At the back of a warehouse robot, a 210 x 162 mm opening lets the battery out. Its cover must come off with one hand tool and carry the rear controls: an emergency stop with a 60 mm disc, a main switch with a 48 mm plate and a reset button, all for 22.3 mm holes, plus a 60 mm fan (holes 50 x 50 mm) and a 50 mm speaker behind it. The surrounding sheet is flat, with four M5 threads at 230 x 140 mm about the opening's centre. Protection to IP20 is needed, and hands touch the edges. 200 a year.

Everything has to fit inside 210 x 162 mm, because the fan, speaker and switch bodies pass through the opening with the panel. The three controls sit in a row 42 mm above centre, 62 mm apart, which leaves about 19 mm between the stop's disc and the reset button. Fan and speaker go side by side below.

The plate is 248 x 182 mm. It laps the opening by 19 mm at the sides, where the screws are, and by 10 mm above and below. Holes of 6.6 mm for M5 allow for scatter in the threads.

Laser cutting makes the grilles at no extra set-up: slots 4 mm high at 7 mm pitch, well under the 12.5 mm that IP20 allows. A flat 2 mm sheet of 5052 aluminium does the job. It is small enough to tumble, which breaks every edge a hand meets.

CAD program (CadQuery, mm):

```python
"""Service panel."""

import math
import cadquery as cq

SKIN = 2
DOOR_W = 210
DOOR_H = 162
DOOR_LAP = (19, 10)
DOOR_SCREWS = (230, 140)
DOOR_STOP, DOOR_SWITCH, DOOR_RESET, DOOR_FAN, DOOR_SPEAKER = (62, 42), (-62, 42), (0, 42), (55, -42), (-55, -42)  # on the service panel
FAN = 60
FAN_HOLES = 50
SPEAKER_D = 50
CLEAR = {3: 3.4, 4: 4.5, 5: 5.5, 6: 6.6, 8: 9}
STOP_HOLE = 22.3


def grid(dx, dy, at=(0, 0)):
    """The corners of a rectangle of holes; two holes if one pitch is 0."""
    return [(at[0] + x, at[1] + y) for x in sorted({-dx / 2, dx / 2}) for y in sorted({-dy / 2, dy / 2})]


panel = (
    cq.Workplane("XY")
    .rect(DOOR_W + 2 * DOOR_LAP[0], DOOR_H + 2 * DOOR_LAP[1])
    .extrude(-SKIN)
    .edges("|Z")
    .fillet(8)
)
for places, d in ((grid(*DOOR_SCREWS), CLEAR[6]), ((DOOR_STOP, DOOR_SWITCH, DOOR_RESET), STOP_HOLE), (grid(FAN_HOLES, FAN_HOLES, DOOR_FAN), CLEAR[4])):
    panel = panel.pushPoints(places).circle(d / 2).cutBlind(-SKIN)
for (x, y), d, rows in ((DOOR_FAN, FAN - 6, 3), (DOOR_SPEAKER, SPEAKER_D - 12, 2)):  # grilles
    for k in range(-rows, rows + 1):
        panel = (
            panel.pushPoints([(x, y + 7 * k)])
            .slot2D(round(math.sqrt(d**2 - (14 * k) ** 2)), 4)
            .cutBlind(-SKIN)
        )

result = panel
```
